Job: pass the torque of a servo's last intermediate wheel on to its output gear.

It turns on a hardened pin, 2 mm across. Heights run up the pin from the end face of the gear below, on which this part rests. A bush face at 7.2 mm limits it above. The output gear has 33 teeth of module 0.5, 20 degrees, shift -0.45, from 0.1 to 3.6 mm, on 10.75 mm centres; the reduction is 3.3:1. The steel wheel that drives this part is carried by it and turns with it. That wheel's web lies from 5.0 to 6.6 mm.

At stall it transmits 0.35 N m for 2 s, which puts 125 N on the output teeth, in both directions. Free speed is 180 rpm, in grease. We build 50,000 servos a year, with one in each.

Ten teeth give the 3.3:1, and a shift of +0.45 keeps them from being undercut and balances the output gear's. The root is 4.2 mm across, which leaves 1.08 mm of wall round the bore.

The flanks settle the material. 133 N along the line of action over 3.5 mm is 38 N/mm, on a combined radius of 0.66 mm: about 1,450 MPa. That calls for case-hardened steel, turned and hobbed first.

To carry the wheel, I turn the same teeth down to 5.5 mm over the top 1.9 mm. This stub presses into a matching toothed socket against a shoulder at 5.0 mm. Torque passes through ten flanks at less than 30 MPa, and no key is needed. The stub's end is chamfered to start the press.

The whole is 6.9 mm long, which leaves 0.3 mm of end float. The bore is 2.03 mm, enough play for grease with little tilt.

The model, in build123d:

```python
"""Pinion 3. It stands on its stub, upside down from the brief: z = 0 is the stub's end, which sits 6.9 mm up the pin."""

from collections import namedtuple
from math import acos, cos, degrees, pi, radians, tan
from build123d import *

LEAD_IN, BORE_CHAMFER = 0.3, 0.15
PRESSURE_ANGLE = 20
BACKLASH = 0.015
Gear = namedtuple("Gear", "module teeth shift backlash", defaults=[BACKLASH])
PINION_3 = Gear(0.5, 10, 0.45)
GRIP = 0.02
Pin = namedtuple("Pin", "d length bush_d")
LONG_PIN = Pin(2, 14, 3.5)
PIN_PLAY = 0.03
Pinion = namedtuple("Pinion", "gear pin length stub_d stub_l grip", defaults=[GRIP])  # the stub: turned-down teeth that are pressed into the wheel
STEM_3 = Pinion(PINION_3, LONG_PIN, 6.9, 5.5, 1.9)
BASE = (Align.CENTER, Align.CENTER, Align.MIN)


def tip_d(gear):
    return gear.module * (gear.teeth + 2 + 2 * gear.shift)


def root_d(gear):
    return gear.module * (gear.teeth - 2.5 + 2 * gear.shift)


def tooth_points(gear, tip=None, grow=0.0):
    """Root, foot, middle and tip of one involute flank, as (radius, half angle). grow: added all round."""
    alpha, pitch_r = radians(PRESSURE_ANGLE), gear.module * gear.teeth / 2
    base_r, root_r, tip_r = pitch_r * cos(alpha), root_d(gear) / 2 + grow, (tip or tip_d(gear)) / 2 + grow
    thickness = gear.module * (pi / 2 + 2 * gear.shift * tan(alpha)) - gear.backlash + 2 * grow

    def half(r):
        a = acos(min(base_r / r, 1))
        return degrees(thickness / (2 * pitch_r) + tan(alpha) - alpha - tan(a) + a)

    foot_r = max(base_r, root_r)
    return [(r, half(r)) for r in (root_r, foot_r, (foot_r + tip_r) / 2, tip_r)]


def toothed(gear, tip=None, grow=0.0):
    """A spur gear's outline, with a tooth on +x."""
    root, foot, middle, top = tooth_points(gear, tip, grow)
    step, edges = 360 / gear.teeth, []
    for k in range(gear.teeth):
        def at(point, side, turn=k * step):
            return Vector(point[0], 0).rotate(Axis.Z, turn + side * point[1])
        for side in (-1, 1):
            edges.append(Edge.make_three_point_arc(at(foot, side), at(middle, side), at(top, side)))
            if foot != root:
                edges.append(Edge.make_line(at(root, side), at(foot, side)))
        edges.append(Edge.make_three_point_arc(at(top, -1), at(top, 0), at(top, 1)))
        edges.append(Edge.make_three_point_arc(at(root, 1), at((root[0], step / 2), 1), at(root, -1, (k + 1) * step)))
    face = Face(Wire(edges))
    return face if face.normal_at().Z > 0 else -face


def turned(points):
    """The half section of a round body, from (radius, height) points."""
    with BuildSketch(Plane.XZ) as section:
        Polygon(*points, align=None)
    return section.sketch


def bore_edges(builder):
    return builder.edges().filter_by(GeomType.CIRCLE).filter_by(lambda e: e.is_closed).sort_by(SortBy.RADIUS)[:2]


stem = STEM_3

with BuildPart() as part:
    extrude(toothed(stem.gear, stem.stub_d), amount=stem.stub_l)
    extrude(Pos(0, 0, stem.stub_l) * toothed(stem.gear), amount=stem.length - stem.stub_l)
    end = stem.stub_d / 2 - LEAD_IN
    revolve(turned([(end, 0), (end + 1, 0), (end + 1, 1)]), Axis.Z, mode=Mode.SUBTRACT)
    Cylinder((stem.pin.d + PIN_PLAY) / 2, stem.length, align=BASE, mode=Mode.SUBTRACT)
    chamfer(bore_edges(part), BORE_CHAMFER)

result = part.part
```
